Two legs hold up the socket plate in a robot's outer arm, one on each side, facing each other. One drawing for both, please: 3,000 a year.

Heights are from the frame's post tops, distances outward from the arm's middle plane, offsets from the leg's centre line. The posts have M4 threads 49.5 mm out, at offsets of ±10. The socket plate has a lap on each side, inner face 37 mm out, from height 123 to 143, for spot welding.

One leg carries a 50 mm square circuit board on three M4 standoffs (corners of a 38 mm square) and two snap-in sockets with 18 × 12 mm cut-outs. The other carries an earth lug on M4 and a harness clip on M4. The board goes on its leg's outer face, the lug and the clip on the other leg's inner face.

A frame boss, 15 mm across and 13 mm high, stands 51.5 mm out at an offset of 23.5. Up to 100 N may press down on one leg.

Used on both sides, the leg has the holes for both duties. That also gives access to the earth and clip screws: a slim driver passes through the matching hole in the other leg, hence the clip holes at offsets of +14 and −14. The board sits outside its leg and covers these holes, so it goes on after those screws.

It is 2 mm DC01, laser cut, with one bend. The foot is 30 mm wide, which leaves over 1 mm to the frame's boss. Above it the upright widens to 52 mm for the board and the sockets. It ends at 137.5 mm, which gives 14.5 mm of overlap with the lap for the spot welds.

Standoffs and nuts are self-clinching, as the leg's back is hard to reach once the arm is built. 100 N on one leg acts 13.5 mm from the foot's screws and bends the 30 × 2 mm section with 68 MPa, about half of DC01's yield. Zinc plating comes after welding and leaves the metal conductive for the earth lug.

The part in FreeCAD (millimetres):

```python
"""Bracket leg, drawn on the arm's -y side; the +y leg is the same part, turned half round about z.

z = 275.5 is the frame's post tops, y = 0 the arm's middle plane and x = 0 the leg's centre line.
"""

import math

import FreeCAD as App
import Part
from FreeCAD import Vector

CLEAR = {3: 3.4, 4: 4.5, 6: 6.6, 8: 9}
SHEET = 2
CLINCH_HOLE = 5.4
STANDOFF_HOLE = 7.1
LOW_POST_TOP = 275.5
BRACKET_HALF = 39
BEND_R = 2
LEG_W = 52
FOOT_W = 30
FOOT_OUT = 54
LEG_TOP = 413
LEG_FACE = BRACKET_HALF - SHEET
LEG_TAPER = (292, 306)  # z between which a leg narrows to its foot
FOOT_HOLES = [(-10, -49.5), (10, -49.5)]
BOARD_Z = 340
BOARD_HOLES = [(-19, -19), (19, -19), (19, 19)]
ARM_EARTH_Z = 330  # on the -y leg
CLIP_X = 14
CLIP_Z = 355
CLIP_TAB = 19
J3_SOCKETS, J3_SOCKET_CUT = [(12, 373), (12, 390)], (18, 12)  # the two snap-in sockets, in the +y leg


def rod(d, low, high, centre=(0, 0)):
    return Part.makeCylinder(d / 2, high - low, Vector(*centre, low))


def upright(side):
    """A closed outline from its +x side."""
    return list(side) + [(-x, y) for x, y in side[::-1]]


def folded(line, thickness, radius, x):
    """The section of a bent sheet, at x: its left face follows the line, with that inner radius in the bend."""
    (y0, z0), (y1, z1), (y2, z2) = line
    yc, zc = y1 - radius, z1 + radius  # the bend's centre
    outer = radius + thickness
    s = math.sqrt(0.5)

    a = Vector(x, y0, z0 - thickness)
    b = Vector(x, yc, z1 - thickness)
    c = Vector(x, y1 + thickness, zc)
    d = Vector(x, y2 + thickness, z2)
    e = Vector(x, y2, z2)
    f = Vector(x, y1, zc)
    g = Vector(x, yc, z1)
    h = Vector(x, y0, z0)
    edges = [
        Part.LineSegment(a, b).toShape(),
        Part.Arc(b, Vector(x, yc + outer * s, zc - outer * s), c).toShape(),
        Part.LineSegment(c, d).toShape(),
        Part.LineSegment(d, e).toShape(),
        Part.LineSegment(e, f).toShape(),
        Part.Arc(f, Vector(x, yc + radius * s, zc - radius * s), g).toShape(),
        Part.LineSegment(g, h).toShape(),
        Part.LineSegment(h, a).toShape(),
    ]
    return Part.Face(Part.Wire(edges))


BOARD_FIXINGS = [(x, BOARD_Z + y) for x, y in BOARD_HOLES]


def circles(d, points):
    """Round holes along y, at points in x and z."""
    return [Part.makeCylinder(d / 2, FOOT_OUT, Vector(x, 0, z), Vector(0, -1, 0)) for x, z in points]


LEG_LINE = [(-FOOT_OUT, LOW_POST_TOP + SHEET), (-LEG_FACE, LOW_POST_TOP + SHEET), (-LEG_FACE, LEG_TOP)]
LEG_SIDE = [(FOOT_W / 2, LEG_TAPER[0]), (LEG_W / 2, LEG_TAPER[1]), (LEG_W / 2, LEG_TOP)]
LEG_NUTS = [(0, ARM_EARTH_Z), *[(side * CLIP_X, CLIP_Z - CLIP_TAB) for side in (-1, 1)]]  # a driver reaches each screw through the other leg

leg = folded(LEG_LINE, SHEET, BEND_R, -LEG_W / 2).extrude(Vector(LEG_W, 0, 0))

points = [Vector(x, 0, z) for x, z in upright([(FOOT_W / 2, LOW_POST_TOP), *LEG_SIDE])]
outline = Part.Face(Part.makePolygon(points + points[:1]))
leg = leg.common(outline.extrude(Vector(0, -FOOT_OUT, 0)))

holes = circles(STANDOFF_HOLE, BOARD_FIXINGS) + circles(CLINCH_HOLE, LEG_NUTS)
width, height = J3_SOCKET_CUT
for x, z in J3_SOCKETS:
    holes.append(Part.makeBox(width, FOOT_OUT, height, Vector(x - width / 2, -FOOT_OUT, z - height / 2)))
for centre in FOOT_HOLES:
    holes.append(rod(CLEAR[4], LOW_POST_TOP, LOW_POST_TOP + SHEET, centre))

result = leg.cut(holes).removeSplitter()
Part.show(result)
```
